A transformer core is stacked from loose 0.3 mm steel strips. Something must hold each limb and yoke together while the core is stood up, fitted with coils and dried in an oven, and then for 25 years in oil at up to 100 °C.

The section to be held is the same everywhere: six packets, 170, 160, 140, 120, 90 and 60 wide, built up to 45, 73, 106, 128, 151 and 165. Its corners lie on a circle of 176.

Three places are held on each limb, at mid-height and 200 above and below, and four on each yoke. On the limbs a coil tube of 182 bore must pass over with 2.5 mm to spare a side. On the yokes steel clamps stand 2 mm from the stack.

Anything that closes round the core sees 8 V, induced by the flux. That makes 17 places a transformer and 6800 a year.

Room and induced voltage decide this one. A steel strap would be a shorted turn with 8 V in it, so the band must not conduct. I choose resin-glass tape, wound tight directly on the core. It cures in the drying oven that the core goes through anyway, and needs no buckle.

The wound band is 0.5 thick. Between the core's corners at radius 88 and the tube at 91 there are 3 mm, so 2.5 remain for lowering the coils. On the yokes it passes under the clamps with 1.5 to spare.

It is 25 wide. The tape runs straight from corner to corner of the stepped packets instead of following each step, so its tension presses every packet inward at its corners.

The model, in CadQuery:

```python
"""Core band. Resin-glass tape, wound tight round a limb or a yoke."""

import cadquery as cq

PACKETS = [(170, 45), (160, 73), (140, 106), (120, 128), (90, 151), (60, 165)]  # strip width, stack over it
BAND_T = 0.5
BAND_W = 25

quarter = [(stack / 2, width / 2) for width, stack in PACKETS[::-1]]
half = [*quarter, *((-x, y) for x, y in quarter[::-1])]
core = [*half, *((-x, -y) for x, y in half)]

result = (
    cq.Workplane("XY")
    .workplane(offset=-BAND_W / 2)
    .polyline(core)
    .close()
    .offset2D(BAND_T)
    .polyline(core)
    .close()
    .extrude(BAND_W)
)
```
